- A field robot looks much alike from both ends. This projecting piece marks its front, so that bystanders know which way it will go.
- Datum: middle of the top edge of a cross tube's front face, 455 above the soil. The face is flat and 110 high.
- Fixing points: M4 threads 120 to each side, at 15 and 90 below the datum.
- Room: no lower than 255 below the datum, and no more than 150 forward. Above, a panel that stands 4 proud of the tube has its lower edge 5 over the datum.
- People lean on it: 200 N downward at its foremost edge.
- Sun, rain and mud; it must take a bright colour.
- 20 a year.

To be read from the side as well as from ahead, the piece needs depth, so I fold a hollow, tapering shape rather than a flat sign. It stands 103 mm out, narrows from about 227 to 91 mm, and its cheeks hang about 221 below the datum, inside the room given. The brow rises 3 mm above the datum, which leaves 2 mm under the panel.

One laser-cut sheet of 5052 forms sloping front, short brow, two cheeks and two screw flanges with five bends. At 20 a year that needs no tool of its own. The alloy bends at a 4 mm radius in 3.04 mm thickness, doesn't rust and takes paint. Gaps of 6 mm keep the folds apart where three of them meet.

A 200 N push at 103 mm gives 20,600 N mm. Over the 75 mm between the screw rows, each upper M4 screw takes about 140 N. The flanges' holes lie only a few millimetres from the bends, so they are drilled after bending. Laser cutting leaves sharp edges, and people who lean on the piece put their hands on them, so every cut edge is broken by 0.3 mm before painting. Paint also covers a broken edge better than a sharp one.

The part in build123d (millimetres):

```python
"""Beak. A sloping front, a brow, and two upright cheeks with screw flanges; the origin is the top of its root."""

import math
from build123d import *

PLATE = 3.04
CLEAR = {3: 3.4, 4: 4.5, 5: 5.5, 6: 6.6, 8: 9, 10: 11}
TUBE_W = 110
RAIL_Z = 400  # middle of the cross tube, above the soil
RAIL_TOP = RAIL_Z + TUBE_W / 2
BEAK_ROOT, BEAK_NOSE, BEAK_REACH, BEAK_FLANGE = 110, 42, 100, 128  # half widths, and how far it stands out
BEAK_BROW, BEAK_TIP = 33, 56  # how far the top fold and the tips stand out
BEAK_ROOT_H, BEAK_NOSE_H, BEAK_TIP_H = 105, 149, 224  # below its top
BEAK_SCREWS = [(x, z) for x in (-120, 120) for z in (365, 440)]
EDGE_BREAK = 0.3  # on every cut edge, before painting; a note for the workshop, not modelled
LEFT = (1, 0, 0)
FRONT = (0, -1, 0)
HANGING = (Align.CENTER, Align.CENTER, Align.MAX)


def tan(angle):
    return math.tan(math.radians(angle))


def outline(points, plane=Plane.XY):
    """A polygon; a third number at a corner rounds it."""
    with BuildSketch() as sketch:
        Polygon(*[p[:2] for p in points], align=None)
        for x, y, r in (p for p in points if len(p) == 3):
            fillet(sketch.vertices().sort_by_distance((x, y, 0))[0], r)
    face = sketch.face()
    return plane * (face if face.normal_at().Z > 0 else -face)


def drill(face, points, d, depth):
    with Locations(face), Locations(*points):
        Cylinder(d / 2, depth, align=HANGING, mode=Mode.SUBTRACT)


def fold(t, r, base, *flanges):
    """Folded sheet: a base and its flanges, each a polygon of mould-line corners (a fourth number rounds one).

    The metal lies on the side from which the base runs anticlockwise; a flange's first edge lies on an earlier polygon's edge.
    """
    def normal(points):
        return sum((a.cross(b) for a, b in zip(points, points[1:] + points[:1])), Vector()).normalized()

    def inward(points, a, along):
        way = normal(points).cross(along)
        return way if way.dot(sum(points, Vector()) / len(points) - a) > 0 else -way

    def on_line(points, a, along):
        return [k for k, p in enumerate(points) if (p - a).cross(along).length < 1e-4]

    def set_back(points, ends, a, way, by):
        for k in ends:
            nxt = next(points[j % len(points)] for j in (k - 1, k + 1) if j % len(points) not in ends)
            points[k] += (nxt - points[k]) * (by - (points[k] - a).dot(way)) / (nxt - points[k]).dot(way)

    sheets = [base, *flanges]
    lines = [[Vector(p[:3]) for p in sheet] for sheet in sheets]
    flats, normals, bends = [list(points) for points in lines], [normal(lines[0])], []
    for child, points in enumerate(lines[1:], 1):
        a, along = points[0], (points[1] - points[0]).normalized()
        parent = next(k for k in range(child) if len(on_line(lines[k], a, along)) == 2)
        ends, n = on_line(lines[parent], a, along), normals[parent]
        u, v = inward(lines[parent], a, along), inward(points, a, along)
        angle, inside = (-u).get_angle(v), v.dot(n) > 0
        axis = (-u).cross(v).normalized()
        normals.append(n.rotate(Axis((0, 0, 0), axis), angle))
        by = (r + t * inside) * tan(angle / 2)
        set_back(flats[parent], ends, a, u, by)
        set_back(flats[child], [0, 1], a, v, by)
        bends.append((parent, ends, child, a, along, a + u * by, Axis(a + u * by + n * (r + t if inside else -r), axis), angle))
    for sheet, points, n in zip(sheets, flats, normals):
        plane = Plane(points[0], z_dir=n)
        extrude(outline([(*tuple(plane.to_local_coords(p))[:2], *given[3:]) for p, given in zip(points, sheet)], plane), t, dir=n)
    for parent, ends, child, a, along, start, axis, angle in bends:
        spans = [sorted((flats[k][i] - a).dot(along) for i in pair) for k, pair in ((parent, ends), (child, (0, 1)))]
        p, q = start + along * max(s[0] for s in spans), start + along * min(s[1] for s in spans)
        revolve(Face(Wire.make_polygon([p, q, q + normals[parent] * t, p + normals[parent] * t])), axis, angle)


BEAK_FACE = Plane((0, -PLATE, -RAIL_TOP), x_dir=LEFT, z_dir=FRONT)

def cheek(side, out, down):
    return Vector(side * (BEAK_ROOT - (BEAK_ROOT - BEAK_NOSE) * out / BEAK_REACH), -out, -down)

gap = 6  # keeps the folds apart where they meet
brow, nose = ({s: cheek(s, *at) for s in (-1, 1)} for at in ((BEAK_BROW, 0), (BEAK_REACH, BEAK_NOSE_H)))
sheets = [[brow[-1], nose[-1], nose[1], brow[1]]]
sheets.append([brow[s] - Vector(s * gap, 0, 0) for s in (-1, 1)] + [cheek(s, 0.5, 0) - Vector(s * 2, 0, 0) for s in (1, -1)])
for s in (-1, 1):
    start = brow[s] + (nose[s] - brow[s]).normalized() * gap
    top, foot = cheek(s, 0, 1), cheek(s, 0, BEAK_ROOT_H)
    sheets.append([start, nose[s], (*cheek(s, BEAK_TIP, BEAK_TIP_H), 4), foot, top, cheek(s, BEAK_BROW - 2 * gap, 1)])
    sheets.append([top, foot, (s * BEAK_FLANGE, 0, -BEAK_ROOT_H, 2), (s * BEAK_FLANGE, 0, -1, 2)])
with BuildPart() as beak:
    fold(PLATE, 4, *[[tuple(p) for p in sheet] for sheet in sheets])
    drill(BEAK_FACE, BEAK_SCREWS, CLEAR[4], PLATE)

result = beak.part
```
